Children see this piece first: it closes the front of a toy car and carries the character's face. Measure from the drive shaft axis on the car's centreline, x across and z up, in mm.
- Behind it stand the front edges of two side plates, at x 9.6 to 12.6 on each side, straight up to z 24.
- Two deck tongues, 10.5 wide and 3 thick, come through it at z 13 and z -13.
- A motor lug 3.2 wide and 5.4 high comes through at the datum.
- Toothed wheels turn on both sides, with inner faces at x ±15.5.
- The storage tray leaves room up to z 65.
- The face, centred at z 44.5, takes a 10 N knock toward the tail.
- Use is indoors. The yearly need is 2,000, with no budget for tools.

With no tool to pay for, a laser-cut plate of 3 mm MDF gives face and chest in one piece, without a joint at the neck.

The knock bends the plate above its support at z 24: 10 N × 20.5 mm = 205 N mm. The neck's frill has five points a side. Its roots are filled to a 0.9 mm radius, which leaves 23.8 mm of width and a stress of 5.7 MPa. MDF breaks at about 23.

The widest point lies 14.5 mm from the centreline, 1 mm inside the wheels. Slots of 10.4 by 2.95 mm press onto the tongues and are glued. The motor's lug passes freely through an 8 by 7 mm window, so it doesn't disturb that fit.

The head is 28.2 mm across. Eyes, nose and four temple openings are cut right through, each 2.2 mm wide, so the face needs no printing.

The part in CadQuery (millimetres):

```python
"""Chest plate, drawn flat from the drive shaft axis: the brief's z runs along y here, and the thickness along z, toward the nose."""

import cadquery as cq

SHEET = 3
GRIP = 0.1  # interference along a tongue's width
LIGHT_GRIP = 0.05  # interference across a tongue's thickness
SLOT = SHEET - LIGHT_GRIP  # set SHEET to each batch's measured thickness
TOOTH_R = 0.4
DECK_Z = 11.5  # half the height between the decks
SLOT_Z = DECK_Z + SHEET / 2
TONGUE_W = 10.5
HEAD_D, HEAD_Z = 28.2, 44.5
FRILL_TEETH, FRILL_PITCH, FRILL_Z = 5, 4.2, 17.6
FRILL_TIP_X, FRILL_ROOT_X, FRILL_ROOT_R = 14.6, 11, 0.9
CHEST_WAIST, CHEST_BULGE, CHEST_HIP = (13.7, 15.3), (14.4, 2), (13, -14)
CHEST_FOOT_Z, CHEST_HIP_R = -16.5, 4
WINDOW = (8, 7)
EYES, EYE = [(6.2, 48.6)], (2.2, 3)
NOSE_Z, NOSE = 44.4, (2.2, 5.5)
TEMPLES, TEMPLE = [(10.9, 49.1), (10.7, 45)], (2.2, 2.5)


def corners_at(body, points):
    """The body's upright edges that stand at the given points."""
    return body.edges("|Z").filter(
        lambda e: any(abs(e.Center().x - x) + abs(e.Center().y - y) < 1e-3 for x, y in points)
    )


def both_sides(points):
    return [(side * x, z) for x, z in points for side in (1, -1)]


def mirrored(point):
    return (-point[0], point[1])


tips = [(FRILL_TIP_X, FRILL_Z + k * FRILL_PITCH) for k in range(FRILL_TEETH)]
roots = [(FRILL_ROOT_X, z + FRILL_PITCH / 2) for _, z in tips]
frill = [p for pair in zip(tips, roots) for p in pair]

plate = (
    cq.Workplane("XY")
    .moveTo(*mirrored(CHEST_HIP))
    .threePointArc((0, CHEST_FOOT_Z), CHEST_HIP)
    .threePointArc(CHEST_BULGE, CHEST_WAIST)
    .polyline(
        [*frill, (0, HEAD_Z), *[mirrored(p) for p in reversed(frill)], mirrored(CHEST_WAIST)],
        includeCurrent=True,
    )
    .threePointArc(mirrored(CHEST_BULGE), mirrored(CHEST_HIP))
    .close()
    .extrude(SHEET)
)
plate = corners_at(plate, both_sides([CHEST_HIP])).fillet(CHEST_HIP_R)
plate = corners_at(plate, both_sides(tips)).fillet(TOOTH_R)
plate = corners_at(plate, both_sides(roots[:-1])).fillet(FRILL_ROOT_R)
plate = plate.union(cq.Workplane("XY").center(0, HEAD_Z).circle(HEAD_D / 2).extrude(SHEET))

# Slots for the decks' tongues, and the window for the gear motor's lug
slots = cq.Workplane("XY").pushPoints([(0, SLOT_Z), (0, -SLOT_Z)]).rect(TONGUE_W - GRIP, SLOT).extrude(SHEET)
window = cq.Workplane("XY").rect(*WINDOW).extrude(SHEET)
plate = plate.cut(slots).cut(window)

# Eyes, nose and temples
for spots, (w, h) in ((both_sides(EYES), EYE), ([(0, NOSE_Z)], NOSE), (both_sides(TEMPLES), TEMPLE)):
    plate = plate.cut(cq.Workplane("XY").pushPoints(spots).ellipse(w / 2, h / 2).extrude(SHEET))

result = plate
```
